The long magazine of a stapler needs a support at its free end. This part holds that end to the handle above.

Measure upward from the top of the magazine's boss. The boss has an M6 thread, and only 9.2 mm of metal lies above the staple track, which must stay clear. Straight above, the handle carries a cross-bored eye, 20 mm in diameter, with a 10 mm H7 hole centred at 43 mm. A set screw in the eye grips whatever passes through.

The part has to go in from above, through the eye, after magazine and handle are mounted, and it must take up small height errors. Allow for a hand pushing the magazine's end up or down with 100 N. Indoor use, ten a year.

Fitting it from above means that everything below the eye must pass a 10 mm hole. A plain turned rod with a smaller thread at its foot does that, and it slides in the eye until the set screw locks it, whatever the exact height.

I turn it from free-cutting steel and grind it to 9.96 mm. The M6 stud is 8 mm long, so it stops 1.2 mm short of the staple track. A relief next to the shoulder lets the shoulder seat flat on the boss. That relief, 4.6 mm in diameter, is the weakest section: 100 / 16.6 = 6 N/mm².

The rod is 69 mm long above the shoulder, so its top stands 16 mm clear of the eye. A 3 mm cross hole there takes a pin for tightening.

The part in build123d (millimetres):

```python
"""Stay."""

from collections import namedtuple
from build123d import *

STAY_D = 10
STAY_L = 69
STAY_STUD = 8
POINT = 0.3  # a drill's point, in diameters
NEAR = (0, -1, 0)
Holes = namedtuple("Holes", "kind at way d depth through pitch recess sink", defaults=(True, 0, None, 0))


def drilled(at, way, d, depth, through=True):
    return Holes("drill", at, way, d, depth, through)


def core_d(holes):
    """The stock drill that goes before a tap or a reamer."""
    return round((holes.d - (holes.pitch or 0.2)) * 10 + 0.01) / 10


def drill_depth(holes):
    """How deep the full diameter of that drill goes."""
    return holes.depth + (0 if holes.through else {"tap": 3 * holes.pitch, "ream": 1}.get(holes.kind, 0))


def sink(*sets):
    """Cuts sets of holes into the part that is being built."""
    for h in sets:
        r = h.d / 2
        if h.recess:
            side = [(h.recess[0] / 2, 0), (h.recess[0] / 2, h.recess[1]), (r, h.recess[1])]
        else:
            side = [(h.sink / 2, 0), (r, h.sink / 2 - r)] if h.sink else [(r, 0)]
        side.append((r, h.depth))
        if h.through or h.kind == "seat":
            side.append((0, h.depth))
        elif h.kind == "drill":
            side.append((0, h.depth + POINT * h.d))
        else:
            core, deep = core_d(h), drill_depth(h)
            side += [(core / 2, h.depth), (core / 2, deep), (0, deep + POINT * core)]
        tool = Solid.revolve(Face(Wire.make_polygon([(x, 0, z) for x, z in [(0, 0), *side]])), 360, Axis.Z)
        with Locations(*[Plane(p, z_dir=h.way) for p in h.at]):
            add(tool, mode=Mode.SUBTRACT)


def turn(profile, mode=Mode.ADD, plane=Plane.XZ):
    """Revolves a profile of (radius, height) about the plane's second axis."""
    with BuildSketch(plane) as section:
        Polygon(*profile, align=None)
    revolve(section.sketch, Axis(plane.origin, plane.y_dir), mode=mode)


STAY_R = (STAY_D - 0.04) / 2
STAY_PROFILE = [(0, -STAY_STUD), (2.3, -STAY_STUD), (3, 0.7 - STAY_STUD), (3, -2), (2.3, -2), (2.3, 0), (STAY_R, 0), (STAY_R, STAY_L - 1), (STAY_R - 1, STAY_L),
                (0, STAY_L)]
STAY_HOLE = drilled([(0, STAY_D / 2, STAY_L - 6)], NEAR, 3, STAY_D)  # for a tommy bar

with BuildPart() as part:
    turn(STAY_PROFILE)
    sink(STAY_HOLE)

result = part.part
```
